Please design the body of a pneumatic three-jaw gripper. Heights start at the finger face.

- Jaws at 90°, 210°, 330°: 16.5 wide, 22 high, reaching radius 57, moving 8 outward. Three 2.54 mm teeth a side, 23.94 across, at heights 6.4, 11.9, 17.4. Load 850 N each, 100 mm below the face.
- Wedge: flats 15.97 from the axis, hooks to radius 27, heights 3.2 to 24.7; 28 mm rod.
- Piston: 66 mm, underside 29.5 to 43.5.
- Cover at 56: 65.9 spigot, 4 deep; M4 at radius 42, 60/120/190/230/310/350°.
- Centre plate: 50 mm, lobes to 35.5, top at 2.98; M4 at radius 20, 6.8 mm holes for a sprung pusher at 29, all at 30/150/270°.
- Robot: M8 at 30/150/270°, 5 mm dowels at 0/180°, radius 44.
- Two G1/8 ports; cover air at (±9, 38), purge (0, 41).
- Switches: 4 mm at 45° and 135°, 6.5 mm at 292°.

Air 0.8 MPa, IP40, 500 a year.

Guides, cylinder and robot bolts must line up, so one block of 6061-T6 holds them all. At 500 a year it is turned and milled from bar, then hard anodised as a running surface for jaws and seals.

The guide grooves are 2.6 mm wide and 24 mm across, which gives the teeth 0.06 mm of play before coating. Arms 41 mm wide leave 8.5 mm of metal beyond the grooves. The guide tier is 120 mm across, so the jaws stay supported when open.

A 4.5 mm floor separates wedge room and cylinder and holds the rod seal. Three flats 16 mm from the axis guide the wedge. The 66 mm bore leaves 2 mm of wall at the front switch groove: 0.8 × 33 / 2 = 13 MPa. Its mouth opens to 67 mm over 1.3 mm, so O-rings enter uncut.

Closing air reaches the cylinder through a 1.3 mm high pocket at the floor. The M8 threads sit in the guide tier, 17.5 mm long.

The model, in FreeCAD:

```python
"""Housing."""

import math
import FreeCAD as App
import Part
from FreeCAD import Vector

FACE_Z = 1.5
WEB_Z = 17.5
SHOULDER_Z = 35
TOP_Z = 56
PLATE_Z = 0.7
ROOF_Z = 25  # roof of the wedge room
FLOOR_Z = 29.5  # cylinder floor
ARM_ANGLES = (90, 210, 330)
WEB_ANGLES = (30, 150, 270)
LEAD_IN = 0.5
SEAL_LEAD_L = 1.3  # length of a lead-in that an O-ring passes: 21 degrees
EDGE = 0.3
GUIDE_D = 120
FLAT_R = 51
ARM_W = 41
RIB_R = 36.5
RIB_SIDE = 25
RIB_ROOT = 3.3
RIB_CORNER = 2.5
CYLINDER_D = 100
SEAM_CHAMFER = 0.3
SCALLOP_AT = 51
SCALLOP_R = 12
SCALLOP_ANGLES = (208, 332)
SWITCH_ANGLE = 292
SWITCH_SCALLOP_R = 11
SWITCH_GROOVE_D = 6.6
SWITCH_GROOVE_AT = 38.3
CABLE_SLOT_W = 5.6
CABLE_SLOT_AT = 38.8
PUSHER_D = 6.8
PUSHER_AT = 29
PUSHER_DEPTH = 18
C_SLOT_ANGLES = (45, 135)
C_SLOT_AT, C_SLOT_D, C_SLOT_MOUTH = 38.3, 4.2, 2.8
CHANNEL_AT, CHANNEL_W = 40.7, 7.2
SLOT_W = 17
SLOT_Z = 22.2
GROOVE_SPAN = 24
GROOVE_W = 2.6
GROOVE_PITCH = 5.5
GROOVE_Z = 6.4
GROOVE_LEVELS = [GROOVE_Z + k * GROOVE_PITCH for k in range(3)]
MOUTH_CHAMFER = 0.6
BORE_D = 66
ROD_BORE_D = 28.25
ROOM_FLAT = 16
ROOM_REACH = 46
ROD_GROOVE = (31.55, 2.5)
PASSAGE_SEAT_D = 8
PASSAGE_SEAT_DEPTH = 1.2
ROD_SEAL_Z = 27.3
MOUNT_AT = 44
MOUNT_THREAD = 8
MOUNT_CLEAR = 8.4
DOWEL_D = 5
DOWEL_ANGLES = (0, 180)
DOWEL_DEPTH = 10.5
DOWEL_TIGHT = 4.97
SCREW_D = 4
SCREW_CORE = 3.3
THREAD_DEPTH, CORE_DEPTH = 10, 12.5
COVER_SCREW_AT = 42
COVER_SCREW_ANGLES = (60, 120, 190, 230, 310, 350)
PLATE_SCREW_AT = 20
PLATE_CLEAR = 5.2  # leaves a land under the plate's countersink; the housing is countersunk to it, clear of the head
PORT_D = 9.728
PORT_CORE = 8.8
PORT_X, PORT_Z = 9, 45.5
PORT_FACE_Y, PORT_FACE_D = 47, 15
PORT_THREAD = 6.5
PASSAGE_D, PASSAGE_Y, PURGE_Y = 3.3, 38, 41
OPEN_PASSAGE, CLOSE_PASSAGE, PURGE_PASSAGE = (PORT_X, PASSAGE_Y), (-PORT_X, PASSAGE_Y), (0, PURGE_Y)
PASSAGES = (OPEN_PASSAGE, CLOSE_PASSAGE, PURGE_PASSAGE)
PASSAGE_ENDS = (PORT_Z, FLOOR_Z, ROOF_Z - 1)
FEED_D, FEED_W, FEED_AT = 20, 1.3, 29.2
PLATE_D = 50
PLATE_T = 2.28  # stock sheet
LOBE_R, LOBE_AT, LOBE_ROOT = 8, 27.5, 1
RECESS_Z, RECESS_PLAY = PLATE_Z + PLATE_T, 0.25
FAR = 100
X_AXIS, Z_AXIS = Vector(1, 0, 0), Vector(0, 0, 1)


def polar(radius, angle):
    return radius * math.cos(math.radians(angle)), radius * math.sin(math.radians(angle))


def around(radius, angles, z=0):
    """Places on a circle, each with its x pointing outward."""
    return [App.Placement(Vector(*polar(radius, a), z), App.Rotation(Z_AXIS, a)) for a in angles]


def placed(shape, places):
    """A copy of the shape at each place."""
    return [shape.transformed(place.toMatrix()) for place in places]


def bearing_of(point):
    return math.degrees(math.atan2(point[1], point[0]))


def bar(length, width, height):
    """A box from the origin along x, centred across it."""
    return Part.makeBox(length, width, height, Vector(0, -width / 2, 0))


def tongue(reach, width, height):
    """A bar with a round end."""
    r = width / 2
    a, b, c, d = Vector(0, -r, 0), Vector(reach - r, -r, 0), Vector(reach - r, r, 0), Vector(0, r, 0)
    wire = Part.Wire([
        Part.LineSegment(a, b).toShape(),
        Part.Arc(b, Vector(reach, 0, 0), c).toShape(),
        Part.LineSegment(c, d).toShape(),
        Part.LineSegment(d, a).toShape(),
    ])
    return Part.Face(wire).extrude(Vector(0, 0, height))


def turned(corners):
    """A solid of revolution about z from its corners (radius, z)."""
    points = [Vector(r, 0, z) for r, z in corners]
    return Part.Face(Part.makePolygon(points + points[:1])).revolve(Vector(), Z_AXIS, 360)


def upright_edges(shape, radius):
    """The vertical edges at that distance from the axis."""
    return [e for e in shape.Edges if e.BoundBox.ZLength > 0.01
            and abs(math.hypot(e.CenterOfMass.x, e.CenterOfMass.y) - radius) < 0.01]


def groove_corners(from_d, groove, z):
    """Corners (radius, z) of an O-ring groove, going up."""
    d, w = groove
    return [(from_d / 2, z - w / 2), (d / 2, z - w / 2), (d / 2, z + w / 2), (from_d / 2, z + w / 2)]


def drilled(d, depth):
    """A blind hole with its 118 degree point, from z = 0 downward."""
    point = d / 2 / math.tan(math.radians(59))
    return turned([(0, -depth - point), (d / 2, -depth), (d / 2, 0), (0, 0)])


def sunk(d, depth):
    """A flat-bottomed hole from z = 0 downward."""
    return Part.makeCylinder(d / 2, depth, Vector(0, 0, -depth))


def countersink(d):
    """A 90 degree countersink from z = 0 downward."""
    return Part.makeCone(0, d / 2, d / 2, Vector(0, 0, -d / 2))


def arm_outline(height):
    """The three arms with the ribs between them."""
    ribs = Part.makeCylinder(RIB_R, height).cut(placed(bar(FAR, FAR, height), around(RIB_SIDE, ARM_ANGLES)))
    outline = ribs.fuse(placed(bar(FAR, ARM_W, height), around(0, ARM_ANGLES))).removeSplitter()
    root = math.hypot(RIB_SIDE, ARM_W / 2)
    outline = outline.makeFillet(RIB_CORNER, upright_edges(outline, RIB_R))
    return outline.makeFillet(RIB_ROOT, upright_edges(outline, root))


def cylinder_outline(height):
    """The cylinder tier with its three scallops."""
    # The seam of the cylinder lies in a scallop
    outline = Part.makeCylinder(CYLINDER_D / 2, height).rotated(Vector(), Z_AXIS, SCALLOP_ANGLES[0])
    scallops = placed(Part.makeCylinder(SCALLOP_R, height), around(SCALLOP_AT, SCALLOP_ANGLES))
    scallops += placed(Part.makeCylinder(SWITCH_SCALLOP_R, height), around(SCALLOP_AT, [SWITCH_ANGLE]))
    return outline.cut(scallops)


def plate_outline(height, play=0):
    """The disc with its three lobes."""
    # The seam of the disc lies in a lobe
    disc = Part.makeCylinder(PLATE_D / 2 + play, height).rotated(Vector(), Z_AXIS, WEB_ANGLES[0])
    lobe = tongue(LOBE_AT + LOBE_R + play, 2 * (LOBE_R + play), height)
    outline = disc.fuse(placed(lobe, around(0, WEB_ANGLES))).removeSplitter()
    return outline.makeFillet(LOBE_ROOT - play, upright_edges(outline, PLATE_D / 2 + play))


def triangle(flat, z):
    """Three flats at that distance from the axis, with a corner toward each jaw."""
    corners = [Vector(*polar(2 * flat, a), z) for a in ARM_ANGLES]
    return Part.makePolygon(corners + corners[:1])


# Arms, guide tier and cylinder tier
arms = arm_outline(WEB_Z - FACE_Z).translated(Vector(0, 0, FACE_Z))
guide = Part.Face(triangle(FLAT_R, WEB_Z)).extrude(Vector(0, 0, SHOULDER_Z - WEB_Z))
housing = arms.fuse(guide).common(Part.makeCylinder(GUIDE_D / 2, SHOULDER_Z))
tier = cylinder_outline(TOP_Z - SHOULDER_Z).translated(Vector(0, 0, SHOULDER_Z))
tier = tier.makeChamfer(SEAM_CHAMFER, [e for e in tier.Edges if e.CenterOfMass.z > TOP_Z - 0.01])
housing = housing.fuse(tier).removeSplitter()

# Toothed guides, chamfered at their mouths
guides = placed(bar(FAR, SLOT_W, SLOT_Z), around(0, ARM_ANGLES))
for z in GROOVE_LEVELS:
    guides += placed(bar(FAR, GROOVE_SPAN, GROOVE_W), around(0, ARM_ANGLES, z - GROOVE_W / 2))
housing = housing.cut(guides)
mouths = []
for edge in housing.Edges:
    mid = edge.valueAt((edge.FirstParameter + edge.LastParameter) / 2)
    in_guide = any(abs(mid.y * math.cos(math.radians(a)) - mid.x * math.sin(math.radians(a))) < GROOVE_SPAN / 2 + 0.1
                   for a in ARM_ANGLES)
    if abs(math.hypot(mid.x, mid.y) - GUIDE_D / 2) < 0.01 and in_guide and FACE_Z + 0.1 < mid.z < SLOT_Z + 0.1:
        mouths.append(edge)
housing = housing.makeChamfer(MOUTH_CHAMFER, mouths)

# Rod bore with its seal groove, and cylinder with its lead-in
rod, bore = ROD_BORE_D / 2, BORE_D / 2
housing = housing.cut(turned([
    (0, ROOF_Z), (rod + EDGE, ROOF_Z), (rod, ROOF_Z + EDGE),
    *groove_corners(ROD_BORE_D, ROD_GROOVE, ROD_SEAL_Z), (rod, FLOOR_Z - EDGE), (rod + EDGE, FLOOR_Z),
    (bore, FLOOR_Z), (bore, TOP_Z - SEAL_LEAD_L), (bore + LEAD_IN, TOP_Z), (0, TOP_Z)]))

# Guide flats for the wedge with their lead-in, and room for its hooks
housing = housing.cut(Part.Face(triangle(ROOM_FLAT, RECESS_Z)).extrude(Vector(0, 0, ROOF_Z - RECESS_Z)))
housing = housing.cut(Part.makeLoft(
    [triangle(ROOM_FLAT + LEAD_IN, RECESS_Z), triangle(ROOM_FLAT, RECESS_Z + LEAD_IN)], True, True))
housing = housing.cut(placed(tongue(ROOM_REACH, SLOT_W, ROOF_Z - SLOT_Z), around(0, ARM_ANGLES, SLOT_Z)))

# Recess and screw holes for the centre plate, and pockets for a sprung pusher
housing = housing.cut(plate_outline(RECESS_Z, RECESS_PLAY))
upward = App.Rotation(X_AXIS, 180)
places = [App.Placement(Vector(*polar(PLATE_SCREW_AT, a), RECESS_Z), upward) for a in WEB_ANGLES]
for tool in (drilled(SCREW_CORE, CORE_DEPTH), sunk(SCREW_D, THREAD_DEPTH), countersink(PLATE_CLEAR)):
    housing = housing.cut(placed(tool, places))
places = [App.Placement(Vector(*polar(PUSHER_AT, a), RECESS_Z), upward) for a in WEB_ANGLES]
housing = housing.cut(placed(drilled(PUSHER_D, PUSHER_DEPTH), places))

# Front groove for a round switch, and slot for its lead
housing = housing.cut(placed(Part.makeCylinder(SWITCH_GROOVE_D / 2, FAR),
                             around(SWITCH_GROOVE_AT, [SWITCH_ANGLE], SHOULDER_Z)))
slot_h = TOP_Z - WEB_Z
cable_slot = Part.makeCylinder(CABLE_SLOT_W / 2, slot_h).fuse(bar(FAR, CABLE_SLOT_W, slot_h)).removeSplitter()
housing = housing.cut(placed(cable_slot, around(CABLE_SLOT_AT, [SWITCH_ANGLE], WEB_Z)))

# C-slots through both tiers
c_slot = Part.makeCylinder(C_SLOT_D / 2, slot_h).fuse(bar(FAR, C_SLOT_MOUTH, slot_h)).removeSplitter()
housing = housing.cut(placed(c_slot, around(C_SLOT_AT, C_SLOT_ANGLES, WEB_Z)))
housing = housing.cut(placed(bar(FAR, CHANNEL_W, slot_h), around(CHANNEL_AT, C_SLOT_ANGLES, WEB_Z)))

# Mounting holes
housing = housing.cut(placed(Part.makeCylinder(MOUNT_THREAD / 2, FAR), around(MOUNT_AT, WEB_ANGLES, WEB_Z)))
housing = housing.cut(placed(drilled(MOUNT_CLEAR, TOP_Z - SHOULDER_Z), around(MOUNT_AT, WEB_ANGLES, TOP_Z)))

# Cover screws and dowels
for tool in (drilled(SCREW_CORE, CORE_DEPTH), sunk(SCREW_D, THREAD_DEPTH)):
    housing = housing.cut(placed(tool, around(COVER_SCREW_AT, COVER_SCREW_ANGLES, TOP_Z)))
for tool in (drilled(DOWEL_TIGHT, DOWEL_DEPTH), countersink(DOWEL_D + 2 * EDGE)):
    housing = housing.cut(placed(tool, around(MOUNT_AT, DOWEL_ANGLES, TOP_Z)))

# Air ports, their passages with an O-ring's seat at the seam, and the pocket to the rod side
places = [App.Placement(Vector(x, PORT_FACE_Y, PORT_Z), App.Rotation(X_AXIS, -90)) for x in (PORT_X, -PORT_X)]
for tool in (Part.makeCylinder(PORT_FACE_D / 2, CYLINDER_D / 2 - PORT_FACE_Y),
             sunk(PORT_D, PORT_THREAD),
             drilled(PORT_CORE, PORT_FACE_Y - PASSAGE_Y)):
    housing = housing.cut(placed(tool, places))
for at, z in zip(PASSAGES, PASSAGE_ENDS):
    for tool in (drilled(PASSAGE_D, TOP_Z - z), sunk(PASSAGE_SEAT_D, PASSAGE_SEAT_DEPTH)):
        housing = housing.cut(tool.translated(Vector(*at, TOP_Z)))
housing = housing.cut(Part.makeCylinder(FEED_D / 2, FEED_W,
                                        Vector(*polar(FEED_AT, bearing_of(CLOSE_PASSAGE)), FLOOR_Z)))

result = housing.removeSplitter()
Part.show(result)
```
